This part joins propeller, shaft and magnets in a drone's outrunner motor. Datum: the propeller's seat, on the motor's axis; depths run down from it.

- Propeller: four M4 screws on a 28 mm circle; hub 44 mm across.
- Shaft: 15.04 mm where it meets you, put in from above, with a 17.95 mm head that stands on your seat and pilots the propeller.
- Magnet ring: 103.5 mm outside, 95 mm inside, 18 mm high, 0.155 kg, from 13 to 31 mm deep.
- Windings: up to 94 mm across, reaching to 11 mm deep; the bearing housing in the middle, 34 mm across, to 10.3 mm. They stand still.
- Rain cap: 1.2 mm thick and 112 mm across. It covers you but must stay clear of the propeller's seat.
- Motor plate: below you, its top 37 mm deep. It stands still. Screw heads on it rise to 34.8 mm deep; between 47.7 and 54.5 mm from the axis there are none.

Thrust 165 N up, torque 6.7 N m, up to 3,700 rpm. The windings need air. 360 a year, 120 of them red.

The magnets run 0.5 mm from the part that carries the windings, so their seat and the shaft's bore must be concentric. Both are turned in one chucking, from 6061, which also takes a red anodised coat.

The magnet seat is 103.58 mm, leaving room for glue, and ends in a step that sets the ring's depth. The outside is 106 mm, so the wall is 1.2 mm. At 3,700 rpm the ring pulls with about 185 N round the wall, or 8.5 MPa.

The shaft presses into a 15 mm bore. Thrust pushes the hub against the shaft's head, so it does not rest on the press fit.

The floor's underside is 9.5 mm deep and clears the bearing housing by 0.8 mm. It thickens from 2.5 mm at the rim to 4.5 mm at the hub. Eight 20 mm vents let air past the windings and leave ribs of 7.6 mm. The hub has a 1.5 mm step for the rain cap, so the propeller still clamps on metal.

The part in build123d (millimetres):

```python
"""Motor bell. z points up, and the propeller's seat lies at z = 62.5."""

import math
from build123d import *

RING_OD = 103.5
RING_H = 18
RING_Z = 31.5
BELL_D, BELL_Z, BELL_FLOOR, BELL_SHOULDER, BELL_CROWN, BELL_TOP = 106, 27, 53, 55.5, 57.5, 62.5
BELL_SEAT, BELL_STEP, HUB_D, HUB_TOP_D, HUB_STEP = RING_OD + 0.08, 100, 42, 37, 1.5
VENTS, VENT_D, VENT_R = 8, 20, 36
SHAFT_SEAT = 15
PROP_CIRCLE = 28


def polar(radius, angle):
    return radius * math.cos(math.radians(angle)), radius * math.sin(math.radians(angle))


def spun(points, axis=Axis.Z):
    """A body of revolution from (diameter, length) points."""
    with BuildPart() as body:
        with BuildSketch(Plane.XZ):
            Polygon(*[(d / 2, z) if axis == Axis.Z else (z, d / 2) for d, z in points], align=None)
        revolve(axis=axis)
    return body.part


PROP_SCREWS = [polar(PROP_CIRCLE / 2, a) for a in (45, 135, 225, 315)]
BELL_OUTSIDE = [(HUB_TOP_D, BELL_TOP), (HUB_TOP_D, BELL_TOP - HUB_STEP), (HUB_D, BELL_TOP - HUB_STEP), (HUB_D, BELL_CROWN), (BELL_D - 2, BELL_SHOULDER), (BELL_D, BELL_SHOULDER - 1)]
BELL_INSIDE = [(BELL_SEAT + 0.6, BELL_Z), (BELL_SEAT, BELL_Z + 0.5), (BELL_SEAT, RING_Z + RING_H), (BELL_STEP, RING_Z + RING_H), (BELL_STEP, BELL_FLOOR), (SHAFT_SEAT, BELL_FLOOR)]

with BuildPart() as bell:
    add(spun([*BELL_OUTSIDE, (BELL_D, BELL_Z), *BELL_INSIDE, (SHAFT_SEAT, BELL_TOP - 0.5), (SHAFT_SEAT + 1, BELL_TOP)]))
    with PolarLocations(VENT_R, VENTS):
        Hole(VENT_D / 2)
    with Locations(*PROP_SCREWS):
        Hole(2)

result = bell.part
```
